If a robot's main axis runs away with its full load, this part has to catch it, taking an estimated 2,560 J once, and fitters then replace it on site. It stands in a bore of an iron casting that has room for a seat of up to 45 mm across and 60 deep; a polyurethane sleeve of 29 mm bore, 40 mm outside and 30 mm length goes on it from 40 to 70 mm above the casting, and there a block of the neighbouring link strikes it, on average 56 to 62 mm up. No more than 85 mm may stand out, and with two in each arm the yearly need is 600.

A rigid stop would pass the blow on to the castings and gears, so this one is meant to bend. S355 is cheap and stretches far before it breaks. The pin is turned, milled with one small flat, ground on its seat and blackened.

A round bar yields right through at d³/6 × 345 N/mm². At 40 mm that is 3,680 N m, and 2,560 J are used up after 0.70 rad, or 40 degrees. A 35 mm pin would yield at 2,470 N m and need 59 degrees, close to where the block rides over it.

The 40 mm part is pressed 54 mm deep and stands out 40 mm. Above it a 30 mm neck takes the sleeve, which is a little tight on it and rests on the step. The neck doesn't bend first: a blow of 60 kN at 62 mm brings it about 1,300 N m at the step, and it yields at 1,550. Pulling a bent pin out on site is still to be tested.

The bore is blind, and a pin that is round all along its seat shuts the air in under it: 1 mm from the floor that air already pushes back with nearly 6 kN, and the force climbs steeply from there. So a flat, 0.5 mm deep, runs along the seat from the lower end to 2 mm above the casting and lets the air out. The pin must go in with that flat a quarter turn from the line of the blow: on the side that is stretched, the end of the flat could start a crack just where the pin bends.

The part in CadQuery (millimetres):

```python
"""Stop pin."""

import cadquery as cq

# A pin of S355 in a polyurethane sleeve. In a runaway it bends, at 345 N/mm2 or more, and is then renewed.
d = 40
seat = 54
shoulder = 40  # over the seat's mouth
free = 82

STOP_NECK = 30
STOP_EDGE = 1.5
STOP_FLAT = (0.5, 2)  # lets the air out of the blind bore: its depth, and how far it runs on over the seat's mouth

deep, over = STOP_FLAT

pin = (
    cq.Workplane("XY", origin=(0, 0, -seat))
    .circle(d / 2)
    .extrude(seat + shoulder)
    .edges("%CIRCLE")
    .chamfer(STOP_EDGE)
)

neck = (
    cq.Workplane("XY", origin=(0, 0, shoulder))
    .circle(STOP_NECK / 2)
    .extrude(free - shoulder)
    .faces(">Z")
    .edges()
    .chamfer(STOP_EDGE)
)

# the flat faces y, as the blow comes along x
flat = cq.Workplane("XY", origin=(0, d / 2 - deep, -seat)).box(
    d, d, seat + over, centered=(True, False, False)
)

result = pin.union(neck).cut(flat)
```
